To tension the finger cords of an exoskeleton, the end of each cord's sheath has to be moved by hand and then locked. The sheath is 5 mm thick, and two 0.8 mm cords run on from it into a box. The box's wall is 1.6 mm thick with a 5.5 mm hole. Behind it a bulkhead holds an M5 threaded insert 6 mm long, and a fixed plate closes the way 11.6 mm behind the wall's outer face. An M5 nut, 2.5 mm thick, locks from outside. At least 3 mm of travel with the insert fully engaged is wanted, and the sheath pushes with up to 113 N. Neighbours are 14 mm apart. At five for each device, 100 are needed a year.

A hollow screw does all of it: the sheath butts in its head and the cords run on through its middle. It is round throughout, so I turn it from 6061 bar.

The M5 shank is 16 mm long. Its tip can move between the insert's end, 7.6 mm behind the wall's face, and the plate at 11.6 mm, which gives 4 mm of travel, 3.5 mm of it on a full thread.

The head is 9 mm across and 9 mm long. It is easy to turn with two fingers and leaves 5 mm to the next one. Its socket, 5.2 mm wide and 7 mm deep, keeps the sheath straight; the sheath rests on the shoulder round a 2.4 mm bore.

The thinnest place is the thread's relief under the head, 3.9 mm outside. There 113 N on 7.4 mm² makes 15 MPa, far below what the alloy stands.

The part in OpenSCAD (millimetres):

```openscad
// Adjuster. A hollow screw that moves the sheath's end, to tension the cords; z = 0 under its head

$fn = 96;
eps = 0.01;

LEAD_IN = 0.3;
CHAMFER = 0.5;
ADJUSTER_THREAD = 5;
ADJUSTER_L = 16;
ADJUSTER_HEAD_D = 9;
ADJUSTER_HEAD_L = 9;
ADJUSTER_BORE = 2.4;
ADJUSTER_RELIEF_D = 3.9;
ADJUSTER_RELIEF_L = 1.6;
ADJUSTER_SOCKET = [5.2, 7];

// A hole down from z = 0, with a chamfered mouth.
module bore(d, depth, lead = LEAD_IN) {
    rotate_extrude()
        polygon([
            [0, eps], [0, -depth], [d / 2, -depth], [d / 2, -lead],
            [d / 2 + lead, 0], [d / 2 + lead, eps]
        ]);
}

module adjuster() {
    r = ADJUSTER_THREAD / 2;
    head_r = ADJUSTER_HEAD_D / 2;
    difference() {
        rotate_extrude()
            polygon([
                [0, -ADJUSTER_L],
                [r - CHAMFER, -ADJUSTER_L],
                [r, CHAMFER - ADJUSTER_L],
                [r, -ADJUSTER_RELIEF_L],
                [ADJUSTER_RELIEF_D / 2, -ADJUSTER_RELIEF_L],
                [ADJUSTER_RELIEF_D / 2, 0],
                [head_r - CHAMFER, 0],
                [head_r, CHAMFER],
                [head_r, ADJUSTER_HEAD_L - CHAMFER],
                [head_r - CHAMFER, ADJUSTER_HEAD_L],
                [0, ADJUSTER_HEAD_L]
            ]);
        translate([0, 0, -ADJUSTER_L])
            rotate([180, 0, 0])
                bore(ADJUSTER_BORE, ADJUSTER_L + ADJUSTER_HEAD_L);
        translate([0, 0, ADJUSTER_HEAD_L])
            bore(ADJUSTER_SOCKET[0], ADJUSTER_SOCKET[1]);
    }
}

adjuster();
```
